- Keeps dust in the box of a robot vacuum cleaner while air is drawn up through it towards the fan.
- Sizes in mm from the robot's centre, front toward -y.
- It lies in a recess 83 wide, from y -51.5 back to two stops at y 23.8, with front corners of R16.6.
- Its edge rests on a ledge 1.1 wide round the front and sides, and on a 1.4 thick wall at y 22.
- A stiff grid frame above presses the edge down and leaves 0.4 over the ledge. The grid's bars are 15.4 and 23 apart.
- Suction is about 350 Pa in all, and most of it should be left for the floor.
- The user taps or brushes it clean. It may get damp.
- 200,000 a year.

With only 350 Pa to spend, the filter has to be thin and as large as the recess allows. I use polyester felt, 0.5 thick, cut flat on a steel-rule die. It needs no pleats: 82.6 by 74.8 gives about 60 cm².

The outline stays 0.2 inside the recess at the front and sides, so the cloth, glued under its frame, drops in without curling up at the walls. It still covers 0.9 of the ledge and the whole top of the rear wall. The frame squeezes the edge from 0.5 to 0.4, which seals it without a separate gasket.

The air pushes the felt up against the grid. On one field of 15.4 by 23 that is 0.00035 x 354, or 0.1 N, so the felt needs no backing of its own. The pressure lost in clean and in dusty felt is still to be tested.

CAD program (build123d, mm):

```python
"""Filter cloth."""

from build123d import *

R = 115
BOX_W = 86
BOX_Y0 = -53
BOX_Y1 = 67
BOX_R = 18
BULKHEAD_Y = 22
FILTER_T = 0.5


def oblong(x0, x1, y0, y1, radius=0, grow=0):
    with BuildSketch() as outline:
        with Locations(((x0 + x1) / 2, (y0 + y1) / 2)):
            if radius:
                RectangleRounded(x1 - x0 + 2 * grow, y1 - y0 + 2 * grow, radius + grow)
            else:
                Rectangle(x1 - x0 + 2 * grow, y1 - y0 + 2 * grow)
    return outline.sketch


def box_outline(grow=0):
    return oblong(-BOX_W / 2, BOX_W / 2, BOX_Y0, BOX_Y1, BOX_R, grow)


def filter_outline(grow=0):
    with BuildSketch() as outline:
        add(box_outline(grow - 1.7))
        add(oblong(-R, R, -R, BULKHEAD_Y + 1.5 + grow), mode=Mode.INTERSECT)
    return outline.sketch


with BuildPart() as cloth:
    extrude(filter_outline(), FILTER_T)

result = cloth.part
```
